Job: let a motor turn the drive of a prosthetic hand either way, but lock when the fingers push back. The piece works inside a fixed steel bore of 11.0 mm, in 2.5 mm of axial room, in traction grease with a friction of 0.08 at worst.

Two lugs on the bore's axis act on it. The driven lug, from the fingers, reaches out to radius 4.75 and lies inside a 110° sector, its sides parallel to the sector's edges and 1.29 mm within them. The driver, from the motor, reaches from radius 3.5 to 4.5 outside that sector, its faces 0.23 mm beyond the same edges.

The driver must free the piece and the driven lug must jam it. It has to hold 72 N mm and should drag with no more than about 5 N mm. Yearly need: 250.

A coil that presses outward on the bore does this with one piece. Its two ends turn inward as tangs, 110° apart when fitted. The driver pushes a tang so that the coil winds smaller and slides; the driven lug pushes the other way, and the coil widens and grips.

The wire is flat, 0.62 mm deep once ground (0.70 as coiled) and 0.3 wide, so that nearly seven turns fit the 2.5 mm of room. Ground 0.22 mm larger than the bore, the coil presses with a bending moment of about 5 N mm, which is also its drag. Over 6.7 turns, friction multiplies this by e^(0.08 × 2π × 6.7), about 29, so it should hold some 140 N mm.

The drag follows that 0.22 directly, so the coil is ground outside to within 0.01 mm after coiling. The wheel doesn't reach the tangs, which stay 0.70 mm deep: each has 0.22 mm to the driven lug, not the 0.3 that the 0.62 drawn would leave, and 0.6 to the driver.

The spring is drawn free, ground to 11.22 mm, and is coiled with 160° between its tangs. Wound down to 11.0 mm, the coil gains 50°, which brings them to the 110° that the lugs need. Coiled with 110° between the free tangs, it would gain 51°, and they would stand only 59° apart in the bore, too close for the driven lug.

The part in build123d (millimetres):

```python
"""Backlock spring. Z is the bore's axis, and the 2.5 mm of axial room begins at Z = -5.65; the driven lug's middle points to +X."""

import math
from build123d import *

def polar(radius, angle, centre=(0, 0)):
    return centre[0] + radius * math.cos(math.radians(angle)), centre[1] + radius * math.sin(math.radians(angle))


def bearing_of(start, end):
    return math.degrees(math.atan2(end[1] - start[1], end[0] - start[0]))


def turned(point, angle, centre=(0, 0)):
    """A point of a frame that lies at centre, turned by angle."""
    return polar(math.hypot(*point), bearing_of((0, 0), point) + angle, centre)


LOCK_GRIP = 0.22
COIL_STOCK = 0.08
LOCK_BORE = 11
LOCK_WIRE = (0.7 - COIL_STOCK, 0.3)
LOCK_COILS = 7
COIL_SEAT = (10.6, -5.65)
TANG_HALF, TANG_BEND = 55, 1.1  # degrees from the lug's middle, with the coil in its bore; radius in wire depths
# The coil gains turn as it is wound down into its bore, so it is coiled short by as much, and its free tangs stand wider apart
FREE_HALF = 180 * LOCK_COILS - (180 * LOCK_COILS - TANG_HALF) * (LOCK_BORE - LOCK_WIRE[0]) / (LOCK_BORE + LOCK_GRIP - LOCK_WIRE[0])


def wire_path(start, heading, toward, moves):
    """The centre line of a bent wire: ("FEED", length), ("BEND", angle, radius) or a coil, ("BEND", angle, radius, pitch)."""
    at, heading, toward, edges = Vector(start), Vector(heading), Vector(toward), []
    for word, amount, *more in moves:
        if word == "FEED":
            edges.append(Edge.make_line(at, at := at + heading * amount))
        else:
            spin, centre, rise = Axis((0, 0, 0), heading.cross(toward)), at + toward * more[0], (more[1] if more[1:] else 0) * amount / 360
            spot = lambda f: centre - toward.rotate(spin, amount * f) * more[0] + spin.direction * rise * f
            way = lambda f: heading.rotate(spin, amount * f) * more[0] * math.radians(amount) + spin.direction * rise * (0 < f < 1)
            if rise:
                turns = math.ceil(amount / 360)
                for shares in ([(turn + k / 12) / turns for k in range(13)] for turn in range(turns)):
                    edges.append(Edge.make_spline([spot(f) for f in shares], [way(shares[0]), way(shares[-1])], parameters=shares, scale=False))
            else:
                edges.append(Edge.make_three_point_arc(at, spot(0.5), spot(1)))
            at, heading, toward = spot(1), heading.rotate(spin, amount), toward.rotate(spin, amount)
    return Wire(edges)


def make_wire(wire, start, heading, toward, moves):
    path = wire_path(start, heading, toward, moves)
    with BuildPart() as spring:
        sweep(Face.make_rect(*wire, Plane(origin=start, x_dir=toward, z_dir=heading)), path=path, binormal=path.moved(Pos(0, 0, 1)))
    return spring.part


def wrap_spring(outside, wire, coils, tang, z, stock=0):
    """A no-back spring, at the free diameter that it is ground to, with two inward tangs at their free angle: the driving lug winds it free, the driven lug unwinds and jams it."""
    radius, neck = (outside - wire[0] + stock) / 2, TANG_BEND * wire[0] + stock / 2
    start = (*turned((radius - neck - tang, -neck), FREE_HALF), z + wire[1] / 2)
    moves = [("FEED", tang), ("BEND", 90, neck), ("BEND", 360 * coils - 2 * FREE_HALF, radius, wire[1] + 0.01), ("BEND", 90, neck), ("FEED", tang)]
    return (round(wire[0] + stock, 2), wire[1]), start, (*polar(1, FREE_HALF), 0), (*polar(1, FREE_HALF + 90), 0), moves


LOCK_SPRING = (LOCK_BORE + LOCK_GRIP, LOCK_WIRE, LOCK_COILS, 0.8, COIL_SEAT[1] + 0.05)

result = make_wire(*wrap_spring(*LOCK_SPRING))
```
